A delivery robot's cargo liner stops short of its curved doors. This piece carries the floor on to them and keeps spills in. Datum: drive axle's middle, on top of the supporting steel plate; x forward.

- Liner floor: z 8, ending at x 102. A foam strip there, 4 mm free, is to be squeezed to 3.
- Body outline: a power-four superellipse from x -257 to 256, half width 233. The shut upper doors' inside is 3 mm within it, and the lower doors' about 1 mm further out; buffers, 2 mm thick for the upper doors and 3 mm for the lower, are stuck to this piece's front.
- M4 nuts in the plate at (122, ±165) and (205, ±95); the screws seal under their heads.
- A 4 mm divider stands on the centre line up to x 222. It must be guided, and held until lifted 5 mm.
- With the liner it holds a 0.33 litre spill on a level floor.
- Cargo: 100 N.
- 4,000 a year.

I make it a shallow upside-down tray in ABS, with its top at z 8 to meet the liner. It starts at x 105, which squeezes the foam to 3 mm. Its front stays 6 mm inside the outline, so there is room for the buffers.

A lip 5 mm high and 2 mm thick, 10 mm inside the outline, holds the spill. The four screw cups reach down to the plate, and their seats are where the sealing heads close the tray.

The top is 3 mm thick. Cargo would bend it between the screws, so eight ribs, 1.8 mm thick and 50 mm apart, stand on the plate beneath and take the 100 N straight down where they are. With the inner six alone, the floor would run on about 95 mm beyond y ±125 with only one screw cup beneath, and the same load there would bend it by millimetres. The outer two, at y ±175, cut that overhang to about 45 mm. With the same 100 N spread over it, its sag goes with the third power of its length, so about a tenth is left. These two run only from x 135 to 205, clear of the screw cups and the curved front wall.

For the divider, two ribs 6 mm high leave a 4.6 mm gap, and a stop 5 mm high stands just ahead of it. All but the rear edge and the screw holes is drafted up or down, and these are too shallow to stick, so a simple two-part mould makes it.

CAD program (CadQuery, mm):

```python
"""Sill."""

import math
import cadquery as cq

WALL = 3
THIN_WALL = 2.5
DRAFT = 1
SMALL_ROOT_R = 0.75  # inside corners, round the screws' seats
FAR = 1400  # reach of trimming solids
HULL = [  # height over the ground (not over the plate), rear, front, half width
    (0, -278, 257, 233), (220, -278, 257, 233), (575, -258, 256, 233), (760, -245, 251, 232), (830, -240, 245, 229),
    (885, -236, 236, 222), (941, -234, 222, 209), (1010, -232, 200, 194), (1200, -230, 160, 170)]
BAND_TOP = 589
SILL_H = 8
TRIM_INSET = 6
RIM_GAP = 0.3
SILL_LIP_H, SILL_LIP_T, SILL_LIP_INSET = 5, 2, 10  # sill and liner are one tray, which holds half a litre
SEAL_GAP = 3
LINER_MOUTH = 102
DIVIDER_FRONT = 222
DIVIDER_LIFT = SILL_LIP_H
GUIDE_H = 6
GUIDE_PITCH = 6.4
RIB_T = 1.8
SILL_SCREWS = [(x, side * y) for x, y in ((122, 165), (205, 95)) for side in (1, -1)]


def sin(degrees):
    return math.sin(math.radians(degrees))


def cos(degrees):
    return math.cos(math.radians(degrees))


def tan(degrees):
    return math.tan(math.radians(degrees))


def between(rows, at):
    """The sizes at any station of a table, on fair curves through its rows."""
    k = min(max(sum(r[0] <= at for r in rows) - 1, 0), len(rows) - 2)
    before, a, b, after = rows[max(k - 1, 0)], rows[k], rows[k + 1], rows[min(k + 2, len(rows) - 1)]
    step = b[0] - a[0]
    t = (at - a[0]) / step
    return [a[i] + (b[i] - a[i]) * t * t * (3 - 2 * t)
            + step * t * (1 - t) * ((1 - t) * (b[i] - before[i]) / (b[0] - before[0]) - t * (after[i] - a[i]) / (after[0] - a[0]))
            for i in range(1, len(a))]


def oval_point(turn, z, rear, front, half, inset=0):
    """A point of the robot's plan, a superellipse of power four."""
    r = (cos(turn) ** 4 + sin(turn) ** 4) ** -0.25
    return cq.Vector((front + rear) / 2 + ((front - rear) / 2 - inset) * r * cos(turn), (half - inset) * r * sin(turn), z)


def plan(z, inset=0, of=BAND_TOP, count=40):
    """The hull's outline at the height 'of', laid at z."""
    sizes = between(HULL, of)
    points = [oval_point(180 + 360 * k / count, z, *sizes, inset) for k in range(count)]
    return cq.Wire.assembleEdges([cq.Edge.makeSpline(points, periodic=True, parameters=list(range(count + 1)))])


def tray_form(closed, rim, gap, inset=0):
    """A drafted tray that follows the hull at a gap, from its closed face to its rim."""
    way, depth = math.copysign(1, rim - closed), abs(rim - closed)
    return cq.Workplane(obj=cq.Solid.makeLoft(
        [plan(closed + way * inset, gap + inset + depth * tan(1.5 * DRAFT)), plan(rim + way * inset, gap + inset)], True))


def sill_form(inset=0):
    return tray_form(SILL_H, RIM_GAP, TRIM_INSET, inset)


def well_form(depth, screw, inset=0):
    r, length = screw + SMALL_ROOT_R + THIN_WALL - inset, depth + 2 * inset
    form = cq.Workplane(obj=cq.Solid.makeCone(r, r + length * tan(DRAFT), length, cq.Vector(0, 0, inset)))
    return (form.faces("<Z").edges().fillet(SMALL_ROOT_R) if inset else form).val()


def wells(body, seats, depth, screw):
    """Sunk screw seats: cups that reach from the wall, 'depth' away, to what the piece is screwed to."""
    cup, hollow = well_form(depth - 1, screw), well_form(depth, screw, THIN_WALL)
    return (
        body
        .union(cq.Workplane().pushPoints(seats).eachpoint(lambda at: cup.moved(at)))
        .cut(cq.Workplane().pushPoints(seats).eachpoint(lambda at: hollow.moved(at)))
        .cut(cq.Workplane().pushPoints(seats).circle((screw + 1) / 2).extrude(THIN_WALL))
    )


ahead = cq.Workplane(origin=(LINER_MOUTH + SEAL_GAP, 0, 0)).box(FAR, FAR, FAR, centered=(False, True, True))
top = SILL_H + SILL_LIP_H
lip = tray_form(top, SILL_H - 1, SILL_LIP_INSET).cut(tray_form(SILL_H - 2, top + 1, SILL_LIP_INSET + SILL_LIP_T))
sill = sill_form().intersect(ahead).union(lip.intersect(ahead)).cut(sill_form(WALL))
sill = wells(sill, SILL_SCREWS, SILL_H, 4)

# ribs that stand on the plate
ribs = (
    cq.Workplane(origin=(LINER_MOUTH + 57, 0, SILL_H - WALL))
    .rarray(1, 50, 1, 6)
    .slot2D(100, RIB_T)
    .extrude(WALL - SILL_H, taper=DRAFT)
)
# the outermost are shorter, to clear the screw cups and the front wall
short_ribs = (
    cq.Workplane(origin=(LINER_MOUTH + 68, 0, SILL_H - WALL))
    .rarray(1, 350, 1, 2)
    .slot2D(70, RIB_T)
    .extrude(WALL - SILL_H, taper=DRAFT)
)
# ribs that guide the divider
guides = (
    cq.Workplane(origin=(LINER_MOUTH + 65, 0, SILL_H))
    .rarray(1, GUIDE_PITCH, 1, 2)
    .slot2D(100, RIB_T)
    .extrude(GUIDE_H, taper=DRAFT)
)
# the divider is lifted over this stop
stop = (
    cq.Workplane(origin=(DIVIDER_FRONT + RIB_T, 0, SILL_H))
    .slot2D(14, RIB_T, 90)
    .extrude(DIVIDER_LIFT, taper=DRAFT)
)

result = sill.union(ribs).union(short_ribs).union(guides).union(stop)
```
